Crushed stone scours the inside of the base's right side wall, beside the lowest apron. This replaceable liner protects the wall's rear part.

Datum: y from the foot plate's front edge, z from the slab, depth from the wall's inner face. The next liner ends at y 1507, the back wall stands at y 1955, the foot plate's top is at z 25, and the hood's joint is at z 645. A round boss for the apron's axle, 130 mm across plus its weld, stands out 35 mm at y 1790, z 530. The apron's edge moves past 47 mm from the wall.

The wall has bolt holes at (1640, 110), (1640, 560) and (1850, 320). The M20 bolts have 36 mm heads with a 90° cone and a nib, 6 mm wide, that reaches 16 mm up from the axis. Fitters change the liner on site with a 400 kg hoist. One per machine, so 100 a year plus spares.

Stone slides and rebounds here, so the liner is a flat piece of 450 HB wear plate, plasma-cut, drilled and countersunk.

It covers y 1513 to 1929 and z 28 to 642. That leaves 6 mm to the next liner and 3 mm under the hood's joint, so the hood lifts without catching it. A 160 mm hole clears the boss by 15 mm all round, for the weld.

At 30 mm thick it stays 17 mm from the apron. The bolt seats are 38 mm bores that run deep into the plate, to a cone that starts 6 mm from the back. A 36 mm head bears on this cone up to 13 mm from the back, so 17 mm can wear away before the bolts begin to lose hold. A 9 mm hole above each bolt takes the nib, which keeps the bolt from turning while its nut is undone outside.

It weighs about 55 kg, easy for the hoist.

The part in build123d (millimetres):

```python
"""Base liner D, drawn flat: x is minus the brief's y, y is its z, and z is its depth, with the liner's back on z = 0."""

from math import cos, radians, sin
from build123d import *

WALL = 20
LINER = 30
LINER_GAP = 6
AXIS_Y, AXIS_Z = 850, 645
AXIS = (AXIS_Y, AXIS_Z)
REAR_IN = 1965  # inner face of the hood's rear wall; the base's thicker back wall stands 10 further in
CLEAR = {5: 5.5, 12: 13.5, 16: 18, 20: 22, 24: 26, 36: 37, 48: 52}
LINER_BOLT = 20
LINER_SEAT = 38
LINER_LAND = 6  # from a liner's back to the cone that the head bears on; it holds in full until 13 of the plate are left
NIB_HOLE = (9, 13)
FOOT_T = 25
FRONT_OUT = 125
FRONT_IN = FRONT_OUT + WALL
RING_IN = 93
BOLT_WAY = 48
ROTOR_LOCK_ANGLE = 125
ROTOR_LOCK_R = 360
BASE_TILES = [
    (178, 610, FOOT_T, AXIS_Z, [(433, 560), (250, 300), (433, 110)]),
    (610, 1090, FOOT_T, AXIS_Z, [(770, 300), (930, 300), (AXIS_Y, 110)]),
    (1090, 1510, FOOT_T, AXIS_Z, [(1250, 110), (1400, 110), (1300, 560)]),
    (1510, 1932, FOOT_T, AXIS_Z, [(1640, 110), (1640, 560), (1850, 320)]),
]
THIRD_AXLE = (1790, 530)
TUBE_D = 130
BOSS_WAY = TUBE_D + 30  # in a liner, round a boss and its weld


def step(point, angle, ahead, left=0.0):
    """The point so far ahead of another at an angle, and so far to the left."""
    c, s = cos(radians(angle)), sin(radians(angle))
    return (point[0] + ahead * c - left * s, point[1] + ahead * s + left * c)


def box(u0, u1, v0, v1, radius=0):
    return [(u0, v0, radius), (u1, v0, radius), (u1, v1, radius), (u0, v1, radius)]


ROTOR_LOCK = step(AXIS, ROTOR_LOCK_ANGLE, ROTOR_LOCK_R)
LINER_CONE = LINER_LAND + (LINER_SEAT - CLEAR[LINER_BOLT]) / 2


def outline(corners):
    """A face through corners (u, v) or (u, v, radius)."""
    points = [c[:2] for c in corners]
    if sum(a[0] * b[1] - b[0] * a[1] for a, b in zip(points, points[1:] + points[:1])) < 0:
        points.reverse()
    with BuildSketch() as face:
        Polygon(*points, align=None)
        for u, v, *radius in corners:
            if any(radius):
                fillet(face.vertices().sort_by_distance((u, v, 0))[0], radius[0])
    return face.sketch


def plate(shape, thickness, holes=(), windows=()):
    """A flat plate on z = 0, with round holes (u, v, d) and windows."""
    face = outline(shape) if isinstance(shape, list) else shape
    openings = [outline(w) for w in windows]
    with BuildPart() as piece:
        with BuildSketch():
            add(face)
            for opening in openings:
                add(opening, mode=Mode.SUBTRACT)
            for u, v, d in holes:
                with Locations((u, v)):
                    Circle(d / 2, mode=Mode.SUBTRACT)
        extrude(amount=thickness)
    return piece.part


def spun(profile):
    """A turned piece about z, from its half section (r, z)."""
    section = outline(profile)
    with BuildPart() as piece:
        with BuildSketch(Plane.XZ):
            add(section)
        revolve(axis=Axis.Z)
    return piece.part


def liner(shape, bolts, thickness=LINER):
    """A wear plate with its back on z = 0. The bolts' heads bear near the back, each with its nib toward +y."""
    blank, bore = plate(shape, thickness), CLEAR[LINER_BOLT] / 2
    seat = spun([(0, 0), (bore, 0), (bore, LINER_LAND), (LINER_SEAT / 2, LINER_CONE), (LINER_SEAT / 2, thickness), (0, thickness)])
    with BuildPart() as piece:
        add(blank)
        with Locations(*[(u, v + NIB_HOLE[1]) for u, v in bolts]):
            Hole(NIB_HOLE[0] / 2)
        with Locations(*bolts):
            add(seat, mode=Mode.SUBTRACT)
    return piece.part


def side_liner(area, tile, windows=()):
    """The part of a wall's lined area that lies in a tile's box, for the left wall."""
    y0, y1, z0, z1, bolts = tile
    half = LINER_GAP / 2
    faces = [outline(shape) for shape in (area, box(y0 + half, y1 - half, z0 + half, z1 - half), *windows)]
    with BuildSketch() as face:
        add(faces[0])
        add(faces[1], mode=Mode.INTERSECT)
        for window in faces[2:]:
            add(window, mode=Mode.SUBTRACT)
        for at, d in ((AXIS, 2 * RING_IN + 4), (THIRD_AXLE, BOSS_WAY), (ROTOR_LOCK, BOLT_WAY)):
            with Locations(at):
                Circle(d / 2, mode=Mode.SUBTRACT)
    return liner(face.sketch, bolts)


def base_liner(k, more=()):
    *bounds, bolts = BASE_TILES[k]
    return side_liner(box(FRONT_IN, REAR_IN, FOOT_T, AXIS_Z), (*bounds, [*bolts, *more]))


def make_left_base_liner_d():
    return base_liner(3)


part = make_left_base_liner_d()

with BuildPart() as piece:
    mirror(part, about=Plane.YZ)

result = piece.part
```
